The left forearm of our toy robot is a hollow egg in two halves; yours is the front one. Datum: the elbow's axis, which runs along y, rearwards positive; x outwards, z up. The rear half meets yours at y = 0 and can be matched to it.

- Elbow: an acetal eye, 7.2 mm across, 3.6 thick (y ±1.8), bore 3.8. A rubber ring, 3.5 x 1.2, is there to brake it. The forearm bends 80° inwards, clearing a collar 11.2 mm across from 3.3 mm above the axis, and an upper arm 13 mm across at 5 mm and 15 mm at 14 mm.
- Paw: a round skirt, 16.8 mm across, centred at x 1.7, reaches from z −7.4 to −5.5 inside the egg. Its tang lies between y −0.5 and 1.9, with a 1.9 mm hole at x 4, z −4.4. In front of y −3 the skirt is cut away within 2 mm of that hole's axis, so that it straddles a boss there.

Elbow and paw bear a 90 N pull. Screws may show only from behind. Make it for 100,000 a year.

I mould the elbow's pivot in one with this half, so no loose pin is needed. The material is white ABS, with 1.5 mm walls, thinned to 0.85 mm at the wrist by the paw's seat, and the parting at the seam.

The pivot is 3.6 mm across and starts from a cheek at y −2.75, which leaves 0.95 mm beside the eye. The 1.2 mm ring is squeezed by 0.25 mm there and brakes the joint. The pivot ends at y 2.6, 0.8 mm past the eye, where the rear half can support it. Standing free it would see 90 x 2.75 / 4.5 = 55 MPa, too much for ABS; held at both ends it sees about 25. A screw from behind goes into its end, so tightening does not change the friction.

A second boss ends at y −0.5, against the paw's tang, and takes a screw through the tang's hole. A web ties both bosses together.

The egg is cut low on the inner side and high on the outer, which gives the bent elbow its room. But the upper arm's room would thin a higher edge to about 0.5 mm at x 3.8, z 6.4, and 0.2 mm at x 4.9, z 7.4, too thin to fill reliably in ABS. So the edge lies at z 4.4 at x 0, z 5.5 at x 3.8 and just below z 6 further out, which leaves at least 0.7 mm from x 0 outwards. The rear half is to be cut to the same line, so that the edges meet at the seam.

CAD program (build123d, mm):

```python
"""Left forearm front."""

import math
from functools import cache
from typing import NamedTuple
from build123d import *

FRONT, REAR = -1, 1  # the halves of a shell, by the sign of y
DRAFT = 1.0
CORE_DRAFT = 0.6  # ribs and long bosses
PLAY = 0.1  # on each side, between mouldings that only locate each other
LEAD = 0.3  # lead-in chamfers


class Screw(NamedTuple):
    """A thread-forming pan-head screw and its holes."""
    d: float
    head_d: float
    head_h: float
    pilot: float
    clear: float
    well: float
    boss: float
    pilot_draft: float = 0.5


SMALL = Screw(1.7, 3.2, 1.41, 1.35, 1.9, 3.6, 3.7)
WELL_WALL, WELL_FLOOR = 1.0, 1.2
ELBOW_DROP = 5.4  # from the arm's end to the pivot
ELBOW_RANGE = 80
ELBOW_COLLAR_D = 11.2
ELBOW_COLLAR_T = 2.1
EYE_T = 3.6
PIVOT_D = 3.6
PIVOT_SINK = 0.8
CHEEK_D = 6.1
ELBOW_RING_GAP = 0.95
WRIST_X, WRIST_Z = 1.7, -7.4
FOREARM = ((9.35, 0), (9.65, 3), (9, 7.2), (7.6, 11.4), (5.9, 14.8))  # radius and height above the wrist
FOREARM_WALL = 1.5
# Its open top, seen from the front; any higher on the outer side, the upper arm's room would thin the edge too far
SCOOP = ((11, 5.9), (7, 5.9), (3.8, 5.5), (0, 4.4), (-3.4, 3.2), (-6, 1.8), (-11, 1))
SCOOP_TOP = 9  # clears the egg
PAD_Z, PAD_L, PAD_W, PAD_RISE = 9, 9.8, 8.4, 0.8
ELBOW_STUD, ELBOW_STUD_R, ELBOW_STUD_RISE = (2.8, 0.6), 3.2, 0.45
PAW_R = 8.4
PAW_SKIRT = 1.9
PAW_TANG_Y = (-0.5, 1.9)
WRIST_SCREW = (4, -4.4)  # pins the paw's tang and shuts the wrist


def mix(a, b, t):
    return tuple(u + (v - u) * t for u, v in zip(a, b))


def slab(y0, y1, reach=60):
    return Solid.make_box(2 * reach, abs(y1 - y0), 2 * reach, Plane((-reach, min(y0, y1), -reach)))


def across(y=0.0):
    """A sketch plane with X and Z as its axes, at y."""
    return Plane.XZ.offset(-y)


def pulled(sketch, y0, y1, draft=0.0):
    """A sketch on Plane.XY, stood up at y0 and extruded to y1; it narrows by draft on its way."""
    way, solids = math.copysign(1, y0 - y1), []
    for face in sketch.faces():
        solid = Solid.extrude(face, (0, 0, y0 - y1))
        if draft:
            flanks = [f for f in solid.faces() if abs(f.normal_at().Z) < 0.5]
            solid = solid.draft(flanks, Plane((0, 0, 0), z_dir=(0, 0, way)), draft)
        solids.append(solid.moved(across(y0).location))
    return solids


def peg(at, d, y0, y1, draft=0.0):
    """A round boss or hole along Y through (x, z), d across at y0; it narrows by draft toward y1."""
    plane, length = Plane((at[0], y0, at[1]), x_dir=(1, 0, 0), z_dir=(0, y1 - y0, 0)), abs(y1 - y0)
    if draft:
        return Solid.make_cone(d / 2, d / 2 - length * math.tan(math.radians(draft)), length, plane)
    return Solid.make_cylinder(d / 2, length, plane)


def turned(profile, plane=Plane.XY):
    """A solid of revolution through the corners (radius, height), about the plane's normal."""
    face = Face(Wire.make_polygon([(r, 0, h) for r, h in profile]))
    return Solid.revolve(face, 360, Axis.Z).moved(plane.location)


def along_y(at, y, side):
    """A plane at (x, y, z) whose normal points to that side; its seam line lies along X."""
    return Plane((at[0], y, at[1]), x_dir=(1, 0, 0), z_dir=(0, side, 0))


def pilot_hole(at, screw, y, side, depth):
    """A boss's blind hole, with a lead-in; it starts at y and runs to that side."""
    r = screw.pilot / 2
    return turned([(0, -0.1), (r + LEAD + 0.1, -0.1), (r, LEAD), (r - (depth - LEAD) * math.tan(math.radians(screw.pilot_draft)), depth), (0, depth)], along_y(at, y, side))


def screw_well(at, screw, seat, side, floor=WELL_FLOOR, draft=CORE_DRAFT, reach=34):
    """The well for a screw's head, which opens to that side from its seat, and the hole through its floor."""
    r, flare = screw.well / 2, reach * math.tan(math.radians(draft))
    return turned([(0, -floor - 0.2), (screw.clear / 2 - 0.03, -floor - 0.2), (screw.clear / 2 + 0.03, 0), (r, 0), (r + flare, reach), (0, reach)],
                  along_y(at, seat, side))


def whole(half):
    """A symmetric line from its half, which ends on x = 0."""
    return [*half, *((-x, z) for x, z in half[-2::-1])]


def closed(half):
    """A symmetric outline from its half, which starts and ends on x = 0."""
    return whole(half)[:-1]


def forearm_body(inset=0.0, past=0.0):
    """The forearm's egg, inset from its surface and running past the wrist."""
    line = [(r - inset * (1 + h / 100), h - inset * (h == FOREARM[-1][1])) for r, h in FOREARM]
    with BuildPart() as egg:
        with BuildSketch(Plane.XZ):
            with BuildLine():
                Spline(*line)
                Polyline(line[-1], (0, line[-1][1] + 0.3), (0, -past), *([(line[0][0], -past)] if past else []), line[0])
            make_face()
        revolve(axis=Axis.Z)
    return egg.part.solid().moved(Pos(WRIST_X, 0, WRIST_Z))


def elbow_room():
    """The room that the upper arm and the link's collar sweep as the elbow bends."""
    low, r = ELBOW_DROP - ELBOW_COLLAR_T - 0.15, ELBOW_COLLAR_D / 2
    half = [(0, low), (r - 0.7, low), (6.55, ELBOW_DROP - 0.5), (7.4, 14), (0, 14)]
    swept = Face(Wire.make_polygon([(0, 1.01 * y, z - 0.05) for y, z in closed(half)]))
    return [Solid.revolve(swept, ELBOW_RANGE, Axis((0, 0, 0), (0, -1, 0))), *(turned(half, Plane.XY.rotated((0, -bend, 0))) for bend in (0, ELBOW_RANGE))]


@cache
def forearm_outer(side):
    with BuildPart() as pad:
        with BuildSketch(Plane.YZ.offset(WRIST_X + 3)):
            with Locations((0, WRIST_Z + PAD_Z)):
                RectangleRounded(PAD_W, PAD_L, 3)
        extrude(amount=10)
        add(forearm_body(-PAD_RISE), mode=Mode.INTERSECT)
    with BuildSketch() as scoop:
        with BuildLine():
            Spline(*SCOOP)
            Polyline(SCOOP[-1], (SCOOP[-1][0], SCOOP_TOP), (SCOOP[0][0], SCOOP_TOP), SCOOP[0])
        make_face()
    with BuildPart() as forearm:
        add(forearm_body())
        add(pad.part)
        if side == FRONT:
            at, normal = min(forearm_body().find_intersection_points(Axis((ELBOW_STUD[0], 0, ELBOW_STUD[1]), (0, 1, 0))), key=lambda hit: hit[0].Y)
            add(Solid.make_sphere(ELBOW_STUD_R, Plane(at - normal * (ELBOW_STUD_R - ELBOW_STUD_RISE), x_dir=(0, 1, 0), z_dir=(0, 0, 1))))
        add(pulled(scoop.sketch, -12, 12), mode=Mode.SUBTRACT)
        add(slab(0, -12 * side), mode=Mode.SUBTRACT)
    return forearm.part


CHEEK_Y = {FRONT: -EYE_T / 2 - ELBOW_RING_GAP, REAR: EYE_T / 2}
PIVOT_END = CHEEK_Y[REAR] + PIVOT_SINK  # the elbow's screw seats against it, and leaves the friction to the ring


def paw_seat():
    with BuildPart() as seat:
        Cylinder(PAW_R + PLAY, 2 * (PAW_SKIRT + PLAY))
        with BuildSketch(Plane.XY.offset(PAW_SKIRT)):  # it is open above, where the bent elbow comes near
            Circle(PAW_R + PLAY)
            Rectangle(10, 7.6, align=(Align.MAX, Align.CENTER), mode=Mode.INTERSECT)
        extrude(amount=2.5)
    return seat.part.moved(Pos(WRIST_X, 0, WRIST_Z))


WRIST_BOSS = {FRONT: SMALL.boss, REAR: SMALL.well + 2 * WELL_WALL}
WRIST_BOSS_Y = dict(zip((FRONT, REAR), PAW_TANG_Y))


@cache
def forearm_half(side):
    with BuildPart() as bosses:
        add(peg((0, 0), CHEEK_D, CHEEK_Y[side], 11 * side, -CORE_DRAFT))
        add(peg(WRIST_SCREW, WRIST_BOSS[side], WRIST_BOSS_Y[side], 11 * side, -CORE_DRAFT))
        with BuildSketch(mode=Mode.PRIVATE) as web:
            SlotCenterPoint(mix((0, 0), WRIST_SCREW, 0.5), WRIST_SCREW, 3)
        add(pulled(web.sketch, CHEEK_Y[side] + LEAD * side, 11 * side, -CORE_DRAFT))
        add(forearm_body(FOREARM_WALL / 3), mode=Mode.INTERSECT)
    with BuildPart() as forearm:
        add(forearm_outer(side))
        add(forearm_body(FOREARM_WALL, 1), mode=Mode.SUBTRACT)
        for room in (*elbow_room(), paw_seat()):
            add(room, mode=Mode.SUBTRACT)
        add(bosses.part)
        if side == FRONT:
            r, length = PIVOT_D / 2, PIVOT_END - CHEEK_Y[FRONT]
            add(turned([(0, -0.5), (r, -0.5), (r, 1), (r - 0.04, length - 0.2), (r - 0.25, length), (0, length)], along_y((0, 0), CHEEK_Y[FRONT], REAR)))
            add([pilot_hole((0, 0), SMALL, PIVOT_END, FRONT, 9.5), pilot_hole(WRIST_SCREW, SMALL, WRIST_BOSS_Y[FRONT], FRONT, 6.5)], mode=Mode.SUBTRACT)
        else:
            add(peg((0, 0), PIVOT_D + PLAY, CHEEK_Y[REAR], PIVOT_END, DRAFT), mode=Mode.SUBTRACT)
            add([screw_well((0, 0), SMALL, PIVOT_END + WELL_FLOOR, REAR), screw_well(WRIST_SCREW, SMALL, WRIST_BOSS_Y[REAR] + WELL_FLOOR, REAR)], mode=Mode.SUBTRACT)
    return forearm.part


result = forearm_half(FRONT)
```
